- Job: turns with a plain 20 mm h7 shaft, grips it in both directions of rotation and carries the inner ball track.
- Datum: ball plane. ISO 9628 puts the ends at +18.3 and −12.7 mm.
- Balls: eight of 7.938 mm on a 34.5 mm circle, in an outer track of 42.451 mm; radial play 0.024 to 0.028 mm after choosing balls.
- Rubber seal lips, 29.3 mm free bore, rub at ±6.4 mm and need about 0.15 mm of squeeze on the radius.
- Steel flingers, 29.52 mm bore, are pressed on at both sides, between 8.1 and 10.1 mm.
- Two M6 × 6 cup-point screws, centred at +13.3 mm, tightened to 4 N m.
- 6.6 kN static radial and 1.3 kN axial load; up to 4,900 rpm; greased.
- Quantity: 200,000 a year.

One piece has to be hard under the balls and soft enough to tap. I turn it from a forged 100Cr6 blank, tap it soft and induction harden only the band 8 mm each side of the ball plane. The lips rub on hard steel, and the screw threads, which start at 10.3 mm, stay out of the hard zone.

The outside is ground to 29.6 mm along its length, which gives the lips their squeeze and the flingers their press fit. The track is 26.549 mm across with a 4.13 mm radius, leaving 3.3 mm of wall over the bore. End chamfers of 0.7 mm lead the seals and flingers on, and 0.8 mm ones lead in the shaft.

The screw holes are 62° apart. Both screws then push largely the same way, pressing the shaft on the far side of the bore with 1.7 times one screw's force. At 120° it would be 1.0 times.

The part in FreeCAD (millimetres):

```python
"""Inner ring."""

import FreeCAD as App
import Part
from FreeCAD import Vector

thread_d = 6
bore = 20
long_end = 18.3
short_end = 12.7
land_r = 14.8
bore_chamfer = 0.8
end_chamfer = 0.7
ball_d = 7.938
pitch_r = 17.25
race_r = 4.13
radial_play = 0.026
race_shift = race_r - ball_d / 2 - radial_play / 4
screw_z = long_end - 5
screw_top = 16.8
screw_angles = (50, 112)

section = Part.makePolygon([
    Vector(bore / 2 + bore_chamfer, 0, -short_end),
    Vector(land_r - end_chamfer, 0, -short_end),
    Vector(land_r, 0, -short_end + end_chamfer),
    Vector(land_r, 0, long_end - end_chamfer),
    Vector(land_r - end_chamfer, 0, long_end),
    Vector(bore / 2 + bore_chamfer, 0, long_end),
    Vector(bore / 2, 0, long_end - bore_chamfer),
    Vector(bore / 2, 0, -short_end + bore_chamfer),
    Vector(bore / 2 + bore_chamfer, 0, -short_end),
])
ring = Part.Face(section).revolve(Vector(0, 0, 0), Vector(0, 0, 1), 360)
ring = ring.cut(Part.makeTorus(pitch_r + race_shift, race_r))  # raceway

screw_hole = Part.makeCylinder(thread_d / 2, 8, Vector(screw_top, 0, screw_z), Vector(-1, 0, 0))
for angle in screw_angles:
    ring = ring.cut(screw_hole.rotated(Vector(0, 0, 0), Vector(0, 0, 1), angle))

result = ring
Part.show(result)
```
